Two of these, one turned half round from the other, hold up the deck on which a cable conduit enters a robot's arm, so that the plastic cover bears nothing; together they carry some 3 kg that tugs as the arm swings, and 800 are needed a year. From the arm's centre plane and the casting's rim, and along the leg from its own middle: M5 threads lie at 56 mm, ±18 along; the deck's underside is 182 mm up, with M4 screws at 33.5 mm, ±16 along; a motor reaches out to 40 mm and the cover's wall begins at 65. A cable clip's M6 post fixes to one leg at height 97, 19.5 mm off its middle, and the M6 screw that holds the clip to this post is tightened with a 5 mm key through the other; tips of M3 screws reach the deck's underside at 27 mm, 25 to 29 mm along.

The foot has to point outward to its threads and the top inward under the deck, with a motor in between, so the leg is a Z. Its upright stands with the inner face at 43 mm, 3 mm clear of the motor, and the foot ends at 63, inside the cover.

It is 4 mm S235, 56 mm wide, laser cut, bent twice and zinc plated. The width gives both pairs of screws a good spread against tugs along the arm, and 4 mm of steel takes the M4 threads for the deck and the M6 thread for the clip's post directly. On the other side of the middle, at the same height, is an 8 mm hole. When the second leg is turned half round, that hole faces the first one's thread, so one part serves both sides. The top flange's corners are cut off by 7 mm to clear the M3 tips.

The model, in CadQuery:

```python
"""Deck leg."""

import cadquery as cq


def both_sides(*points):
    return [(side * x, y) for x, y in points for side in (1, -1)]


def moved(points, x, y):
    return [(u + x, v + y) for u, v in points]


CLEARANCE = {3: 3.4, 4: 4.5, 5: 5.5, 6: 6.6, 8: 9}
SEAM = 76
CHASSIS_TOP = 79
COVER_H = 193
COVER_WALL = 3
DECK_T = 5
DECK_SCREWS = both_sides((33.5, -14), (33.5, 18))
LEG_Y, LEG_W, LEG_T, LEG_X, LEG_TOP_X, LEG_FOOT_X = 2, 56, 4, 43, 27.5, 63
LEG_FEET = both_sides((56, -16), (56, 20))
LEG_CORNER = 7  # cut off the top flange, under the tips of the cover screws
CLIP_REACH = 21.5
CLIP_Z = 176
CLIP_KEY_HOLE = 8
LEG_H = SEAM + COVER_H - COVER_WALL - DECK_T - CHASSIS_TOP


def rod(d, z0, z1, spots):
    return cq.Workplane("XY", origin=(0, 0, z0)).pushPoints(spots).circle(d / 2).extrude(z1 - z0)


def leg_section():
    """Section of the bent sheet; the inside radius is one thickness."""
    inner, outer = LEG_T, 2 * LEG_T
    return (
        cq.Workplane("XZ")
        .moveTo(LEG_FOOT_X, 0)
        .lineTo(LEG_X + outer, 0)
        .tangentArcPoint((-outer, outer))
        .lineTo(LEG_X, LEG_H - outer)
        .tangentArcPoint((-inner, inner))
        .lineTo(LEG_TOP_X, LEG_H - LEG_T)
        .lineTo(LEG_TOP_X, LEG_H)
        .lineTo(LEG_X - inner, LEG_H)
        .tangentArcPoint((outer, -outer))
        .lineTo(LEG_X + LEG_T, outer)
        .tangentArcPoint((inner, -inner))
        .lineTo(LEG_FOOT_X, LEG_T)
        .close()
    )


def leg_clip_holes():
    """The thread for the clip's post, and the hole that lets a key reach the clip on the other leg."""
    return [(side * (CLIP_REACH - LEG_Y), CLIP_Z - CHASSIS_TOP) for side in (1, -1)]


leg = leg_section().extrude(LEG_W / 2, both=True)
leg = leg.edges("|Z").edges("<X").chamfer(LEG_CORNER)
leg = leg.cut(rod(CLEARANCE[5], 0, LEG_T, moved(LEG_FEET[::2], 0, -LEG_Y)))
leg = leg.cut(rod(4, LEG_H - LEG_T, LEG_H, moved(DECK_SCREWS[::2], 0, -LEG_Y)))
for d, point in zip((6, CLIP_KEY_HOLE), leg_clip_holes()):
    leg = leg.cut(cq.Workplane("YZ").workplane(offset=LEG_X).moveTo(*point).circle(d / 2).extrude(LEG_T))

result = leg
```
